Two supports, one on each side of a toothed pulley, carry the tilt shaft of a robot's head. They also end its travel. Datum: the tilt axis.

1. Two plates, 42 mm apart inside, have M3 clearance holes 3 and 19 mm below the axis, and 3 mm dowels 11 mm below it, 5 mm proud.
2. The bearing, 12 x 21 x 5 mm, goes in from the side away from the pulley and carries 95 N.
3. There is 8.5 mm between the plates' edge and the pulley.
4. A 4 mm pin in the pulley, at radius 14.5, reaches 4 mm into each support. It swings 63° each way from the top, and must then stop softly against 76 N.
5. In one support a Hall sensor, 4 x 10 mm, reads a magnet on the pulley at radius 14.5.
6. The support must slide off along the shaft with plates and dowels in place.
7. Ten a year.

Bearing, stop and sensor all have to share a thickness of 8 mm, so they are placed at different radii and angles. The piece is milled from aluminium 6061, with a top of 21 mm radius and a square foot that ends 24 mm below the axis.

The bearing's seat is cut 5 mm deep from one face. An arc groove for the pin is cut 4.5 mm deep from the other. Together they are deeper than the piece, but 1.7 mm of metal separates them radially.

Two 4.8 mm holes at the groove's ends grip 5 mm polyurethane pads. The groove runs on to the middle of each pad, so the pin squeezes rubber and meets no metal. The pressure is about 76 / (4 x 4) = 4.8 MPa.

A hole from below, drilled in both pieces so that they stay alike, brings the sensor's tip beside the magnet's track. Open slots in both sides fit over the dowels and let the piece slide off along the shaft. Two M3 threads in each side hold it.

The model, in CadQuery:

```python
"""Cheek."""

import math
import cadquery as cq

M3 = 3
M3_CORE = 2.5
SHORT_TAP = (6.5, 7.5)
DOWEL_D = 3
LEAD_IN = 0.4
SLIP = 0.02
DOWEL_SLOT = DOWEL_D + 2 * SLIP
TILT_BEARING = (12, 21, 5, 14.9)  # ISO 15 size 6801
SHOULDER = 1.25  # behind an outer ring
TILT_TRAVEL = 63
OVERRUN = 2
TILT_STOP_R = 14.5
TILT_GROOVE = (4.6, 4.5)
TILT_PIN_D = 4
TILT_BUFFER = (5, 6)
BUFFER_GRIP = 0.2
SENSOR_SINK = 8  # in the cheek: its tip lies beside the magnet's track, where the field runs along it
SENSOR_D = 4
GLUE_GAP = 0.1
NECK_W = 42
CHEEK_T = 8
CHEEK_SCREWS = (-19, -3)
CHEEK_DOWEL = -11
CHEEK_DROP = 24
FORK_DEPTH = 5  # the cheek sits on its dowels by open forks, so that it slides off along the shaft


def polar(r, angle, centre=(0, 0)):
    return centre[0] + r * math.cos(math.radians(angle)), centre[1] + r * math.sin(math.radians(angle))


def mouth(at, inward):
    """The place of a hole that starts at a point and runs that way."""
    return cq.Location(cq.Plane(origin=at, xDir=(0, 0, 1), normal=tuple(-c for c in inward)))


def turned(profile):
    """A solid of revolution about z, from (radius, height) points."""
    points = list(dict.fromkeys(((0, profile[0][1]), *profile, (0, profile[-1][1]))))
    return cq.Workplane("XZ").polyline(points).close().revolve(360, (0, 0, 0), (0, 1, 0)).val()


def blind_hole(d, core, depths):
    """A tapped or reamed hole down from z = 0, with the rest of its drilled hole and the drill's point."""
    full, deep = depths
    return turned(((0, -deep - 0.3 * core), (core / 2, -deep), (core / 2, -full), (d / 2, -full), (d / 2, 0)))


def drilled(d, depth):
    return turned(((0, -depth - 0.3 * d), (d / 2, -depth), (d / 2, 0)))


def bearing_seat(bearing, depth, through):
    """A seat down from z = 0, with its lead-in and the hole through its shoulder."""
    r = bearing[1] / 2
    return turned(((r - SHOULDER, -through), (r - SHOULDER, -depth), (r, -depth), (r, -LEAD_IN), (r + LEAD_IN, 0)))


def buffer_angle(radius, travel, pin_d, buffer_d):
    """From the middle of a groove to its pads, which the pin meets just past each end of its travel."""
    return travel + OVERRUN + 2 * math.degrees(math.asin((pin_d + buffer_d) / 4 / radius))


def stop_groove(radius, middle, reach, width, depth):
    """It runs on to the middle of each pad, so that the pin meets no metal while it squeezes one."""
    start, end = middle - reach, middle + reach
    inner, outer = radius - width / 2, radius + width / 2
    return (
        cq.Workplane("XY")
        .moveTo(*polar(outer, start))
        .threePointArc(polar(outer, middle), polar(outer, end))
        .threePointArc(polar(width / 2, end + 90, polar(radius, end)), polar(inner, end))
        .threePointArc(polar(inner, middle), polar(inner, start))
        .threePointArc(polar(width / 2, start - 90, polar(radius, start)), polar(outer, start))
        .close()
        .extrude(depth)
    )


TILT_REACH = buffer_angle(TILT_STOP_R, TILT_TRAVEL, TILT_PIN_D, TILT_BUFFER[0])
TILT_BUFFERS = [polar(TILT_STOP_R, 90 + side * TILT_REACH) for side in (-1, 1)]

# Round above the origin and square below it.
cheek = (
    cq.Workplane("XY")
    .moveTo(-NECK_W / 2, -CHEEK_DROP)
    .lineTo(NECK_W / 2, -CHEEK_DROP)
    .lineTo(NECK_W / 2, 0)
    .threePointArc((0, NECK_W / 2), (-NECK_W / 2, 0))
    .close()
    .extrude(CHEEK_T)
)

# An open slot in each end, right through the thickness.
fork_middle = (NECK_W - FORK_DEPTH + DOWEL_D) / 2
forks = (
    cq.Workplane("XY")
    .pushPoints([(side * fork_middle, CHEEK_DOWEL) for side in (-1, 1)])
    .slot2D(FORK_DEPTH + DOWEL_D + DOWEL_SLOT, DOWEL_SLOT)
    .extrude(CHEEK_T)
)
cheek = cheek.cut(forks)

seat = bearing_seat(TILT_BEARING, TILT_BEARING[2], CHEEK_T)
cheek = cheek.cut(cq.Workplane(obj=seat).translate((0, 0, CHEEK_T)))

screw_hole = blind_hole(M3, M3_CORE, SHORT_TAP)
for side in (-1, 1):
    for y in CHEEK_SCREWS:
        place = mouth((side * NECK_W / 2, y, CHEEK_T / 2), (-side, 0, 0))
        cheek = cheek.cut(cq.Workplane(obj=screw_hole.moved(place)))

cheek = cheek.cut(stop_groove(TILT_STOP_R, 90, TILT_REACH, *TILT_GROOVE))
buffers = (
    cq.Workplane("XY")
    .pushPoints(TILT_BUFFERS)
    .circle((TILT_BUFFER[0] - BUFFER_GRIP) / 2)
    .extrude(TILT_BUFFER[1])
)
cheek = cheek.cut(buffers)

sensor_hole = drilled(SENSOR_D + GLUE_GAP, SENSOR_SINK)
cheek = cheek.cut(cq.Workplane(obj=sensor_hole.moved(mouth((0, -CHEEK_DROP, CHEEK_T / 2), (0, 1, 0)))))

result = cheek
```
